Each guest at a raclette grill melts cheese in one of these, under a glowing heater.

- Datum: middle of the pan's underside; it is drawn out toward -y.
- Seat: a recess 1 mm deep, 72.5 mm wide at its top and 69 at its floor. A back stop leans 10° and meets the floor at y 35.
- Room: 42.5 mm to each side of the middle; the heater's underside is at z 35.
- The grill's hot edge is at y -49.5.
- Handle: a plastic socket whose mouth is at y -80, z 11.25. Its slot is 24.3 mm wide, 3.8 high and 24.5 deep, with small grip ribs. A latch 6 mm wide rises from below and catches 19.5 mm inside the mouth.
- Holds at least 50 ml; cheese must slide out.
- Washed often.
- 480,000 a year.

At nearly half a million a year, pan and tang should come from one blank. The pan is 0.6 mm DC01 steel, drawn, restruck, trimmed, pierced and coated with PTFE.

The rim measures 82 x 80 mm, which leaves 1.5 mm at each side. A depth of 12.4 mm gives about 63 ml. The walls lean 10°, so they draw well, release the cheese and meet the back stop face to face. The floor's inner radius is 3 mm, easy to scrape.

The edge is turned down to 3.5 mm all round and runs on along the tang, which becomes a shallow channel 24 mm wide. Two beads stiffen it further, and 12 mm radii lead it into the rim. An 8 x 5 mm hole near its end takes the latch, with 0.2 mm of play.

The long tang nearly balances an empty pan, so a guest must hold it once it is drawn out.

The model, in FreeCAD:

```python
"""Pan."""

import FreeCAD as App
import Part
from FreeCAD import Vector
from math import radians, tan

PAN_W, PAN_L, PAN_H, PAN_R, PAN_T = 82, 80, 13, 11, 0.6
PAN_RIM, PAN_SLOPE, PAN_FLOOR_R, PAN_MOUTH_R, LIP_H, LIP_R = 3.4, 10, 3, 1.8, 3.5, 1.5
TANG_W, TANG_FLARE, TANG_FREE, TANG_IN = 24, 12, 40, 24.5
BEAD_X, BEAD_W, BEAD_H, BEAD_L = 6.5, 4, 0.7, 32
EYE_W, EYE_L, EYE_R = 8, 5, 1  # the handle's latch snaps into this hole in the tang
LATCH_END = 19.5
LATCH_PLAY = 0.2
EYE_Y = -PAN_L / 2 - TANG_FREE - LATCH_END - LATCH_PLAY + EYE_L / 2


def rounded_rect(length, width, radius, z):
    x, y = length / 2 - radius, width / 2 - radius
    arcs = [
        Part.makeCircle(radius, Vector(cx, cy, z), Vector(0, 0, 1), angle, angle + 90)
        for cx, cy, angle in ((x, y, 0), (-x, y, 90), (-x, -y, 180), (x, -y, 270))
    ]
    edges = []
    for i, arc in enumerate(arcs):
        start, end = arcs[i - 1].Vertexes[-1].Point, arc.Vertexes[0].Point
        edges += [Part.LineSegment(start, end).toShape(), arc]
    return Part.Wire(edges)


def basin(length, width, radius, top, depth, slope):
    """A rounded block that narrows downward from the height top."""
    inset = depth * tan(radians(slope))
    floor = rounded_rect(length - 2 * inset, width - 2 * inset, radius - inset, top - depth)
    mouth = rounded_rect(length, width, radius, top)
    return Part.makeLoft([floor, mouth], True, True)


def cap_radius(width, height):
    """Radius of the arc that is so wide and so high."""
    return width ** 2 / (8 * height) + height / 2


def top_face(shape):
    return max(shape.Faces, key=lambda f: f.CenterOfMass.z)


def pan_form(skin):
    """All that lies a skin below the pan's upper face; the tang runs on past its end."""
    reach = PAN_L / 2 + TANG_FREE + TANG_IN + 10
    height = PAN_H + 5 - skin
    tang = Part.makeBox(
        TANG_W - 2 * skin, reach - skin, height, Vector(-TANG_W / 2 + skin, -reach + skin, -5)
    )
    outline = rounded_rect(PAN_W - 2 * skin, PAN_L - 2 * skin, PAN_R - skin, -5)
    form = Part.Face(outline).extrude(Vector(0, 0, height)).fuse(tang).removeSplitter()
    flare = [
        e
        for e in form.Edges
        if e.BoundBox.ZLength > 1
        and abs(e.CenterOfMass.x) < TANG_W
        and -PAN_L < e.CenterOfMass.y < 0
    ]
    form = form.makeFillet(TANG_FLARE + skin, flare)
    form = form.makeFillet(LIP_R - skin, top_face(form).Edges)

    rim = PAN_RIM - skin * tan(radians(45 - PAN_SLOPE / 2))
    hollow = basin(
        PAN_W - 2 * rim, PAN_L - 2 * rim, PAN_R - rim, PAN_H - skin, PAN_H - PAN_T, PAN_SLOPE
    )
    floor = min(hollow.Faces, key=lambda f: f.CenterOfMass.z)
    form = form.cut(hollow.makeFillet(PAN_FLOOR_R + skin, floor.Edges))
    mouth = min(top_face(form).Wires, key=lambda w: w.BoundBox.DiagonalLength)
    form = form.makeFillet(PAN_MOUTH_R - skin, mouth.Edges)

    # two beads stiffen the tang
    r = cap_radius(BEAD_W, BEAD_H)
    length = BEAD_L + 2 * (r - skin)
    bead = Part.makeCylinder(r - skin, length)
    ends = [e for e in bead.Edges if isinstance(e.Curve, Part.Circle)]
    bead = bead.makeFillet(r - skin - 0.2, ends).rotated(Vector(0, 0, 0), Vector(1, 0, 0), 90)
    y = -PAN_L / 2 - TANG_FREE / 2 - 1 + length / 2
    for x in (-BEAD_X, BEAD_X):
        form = form.fuse(bead.translated(Vector(x, y, PAN_H + BEAD_H - r)))
    return form.removeSplitter()


pan = pan_form(0).cut(pan_form(PAN_T))

# trim the lip and the end of the tang
lip_z = PAN_H - LIP_H
inside = Part.Face(rounded_rect(PAN_W - 3, PAN_L - 3, PAN_R - 1.5, lip_z)).extrude(
    Vector(0, 0, -2 * PAN_H)
)
outside = Part.makeBox(
    4 * PAN_W, 4 * PAN_L, 2 * PAN_H, Vector(-2 * PAN_W, -2 * PAN_L, lip_z - 2 * PAN_H)
)
pan = pan.cut(outside.cut(inside))
tang_end = -(PAN_L / 2 + TANG_FREE + TANG_IN)
pan = pan.cut(
    Part.makeBox(
        4 * PAN_W, PAN_L, 4 * PAN_W, Vector(-2 * PAN_W, tang_end - PAN_L, -2 * PAN_W)
    )
)
eye = Part.Face(rounded_rect(EYE_W, EYE_L, EYE_R, PAN_H)).extrude(Vector(0, 0, -PAN_T))
pan = pan.cut(eye.translated(Vector(0, EYE_Y, 0)))

result = pan.removeSplitter()
Part.show(result)
```
